Background: this propeller lifts one corner of a 28 g indoor quadcopter and turns anticlockwise, seen from above. Heights are from the top of the motor's housing.

- Shaft: 0.8 mm in diameter, plain, standing 4.6 mm up. The propeller goes on and comes off by hand and must not slip at 1.2 mN m.
- Lift: 7 g in hover at about 23,000 rpm; full speed is 31,000 rpm.
- The next rotor's axis is 50 mm away in flight.
- With the craft folded, the next rotor is 10.8 mm away at the same height, and both propellers are turned to lie side by side at 45° to the line square to the one joining their axes.
- Folded, the blades also pass over the body, which is 1.8 mm high at 13 mm from the axis and 2.9 mm high at 23 mm.
- It will hit walls and fingers.
- 400,000 a year.

Folded storage allows only two blades, and it limits their width. At 45° the two centrelines lie 7.6 mm apart, so I stop at a width of 7.2 mm in plan, which is a chord of 7.4 at its pitch. The radius is 20.9 mm, leaving 8 mm between discs in flight.

Pitch falls from about 24° at the hub to 9° at the tip, because the tip moves faster. The section is cambered, with edges of 0.25 mm and a middle of 0.9 mm over most of the span so that it fills in the mould.

Polypropylene bends on impact and springs back. Strength isn't critical: a blade of 0.08 g centred at 11 mm pulls with 9 N at 31,000 rpm, about 3 MPa at the root.

The hub is 4 mm across and 4.2 mm high. Its bore has three flats 0.37 mm from the axis, which squeeze the 0.8 mm shaft. They are meant to grip without glue and still let the propeller be pulled off; a sample must prove both.

The part in CadQuery (millimetres):

```python
"""Propeller B. Turns anticlockwise, seen from above. z = 0 is the hub's underside, 0.8 above the top of the motor's housing."""

import math
import cadquery as cq

draft = 0.6
shaft_d = 0.8
shaft_crush = 0.03
prop_r, hub_d, hub_h, hub_dome = 20.9, 4.0, 4.2, 1.2
blade_z, blade_edge, blade_camber = 2.5, 0.25, 0.05  # the camber is a share of the chord
blade_rows = [(1.2, 1.55, 25, 1.0), (2.5, 2.1, 24, 0.95), (5.5, 2.8, 21.5, 0.9), (9, 3.25, 18, 0.9), (13.5, 3.6, 14, 0.9), (17, 3.2, 11, 0.9), (19.3, 2.3, 10, 0.9),
              (20.3, 1.45, 9.5, 0.85), (20.75, 0.75, 9, 0.7), (prop_r, 0.25, 9, 0.45)]
aerofoil = [(-1, 0), (-0.75, 0.55), (-0.4, 0.9), (0.1, 1), (0.6, 0.95), (0.88, 0.65), (1, 0)]  # from the trailing to the leading edge: place on the half chord, share of the thickness


def lean(height, angle=draft):
    return height * math.tan(math.radians(angle))


def turned(profile, x=0.0, y=0.0):
    """A round body from its (radius, z) profile, standing at x, y."""
    return cq.Workplane("XZ").polyline(profile).close().revolve(360, (0, 0, 0), (0, 1, 0)).translate((x, y, 0))


def mean_line(half, pitch, u):
    """The point (y, z) of a blade's cambered mean line at u, which is -1 at the trailing and 1 at the leading edge."""
    return u * half, blade_z + lean(u * half, pitch) + 2 * half * blade_camber * (1 - u * u)


def hub_bore():
    """A round bore with three flats that grip the shaft, and its lead-in."""
    r = shaft_d / 2 + 0.02
    flat = shaft_d / 2 - shaft_crush
    corner_y = flat * math.sqrt(3)
    flats = cq.Workplane("XY").polyline([(2 * flat, 0), (-flat, corner_y), (-flat, -corner_y)]).close().extrude(hub_h)
    bore = cq.Workplane("XY").circle(r).extrude(hub_h).intersect(flats)
    return bore.union(turned([(0, 0), (r + 0.25, 0), (r - 0.1, 0.4), (0, 0.4)]))


sections = []
for r, half, pitch, thick in blade_rows:
    section = [(*mean_line(half, pitch, u), (blade_edge + (thick - blade_edge) * share) / 2) for u, share in aerofoil]
    upper, lower = ([(y, z + way * t) for y, z, t in section] for way in (1, -1))
    outline = cq.Workplane("YZ", origin=(r, 0, 0)).spline(upper).lineTo(*lower[-1]).spline(lower[::-1]).close()
    sections.append(outline.val())
blade = cq.Workplane(obj=cq.Solid.makeLoft(sections))

propeller = (
    cq.Workplane("XY")
    .circle(hub_d / 2)
    .extrude(hub_h)
    .faces(">Z")
    .edges()
    .fillet(hub_dome)
    .union(blade)
    .union(blade.rotate((0, 0, 0), (0, 0, 1), 180))
    .cut(hub_bore())
)

result = propeller
```
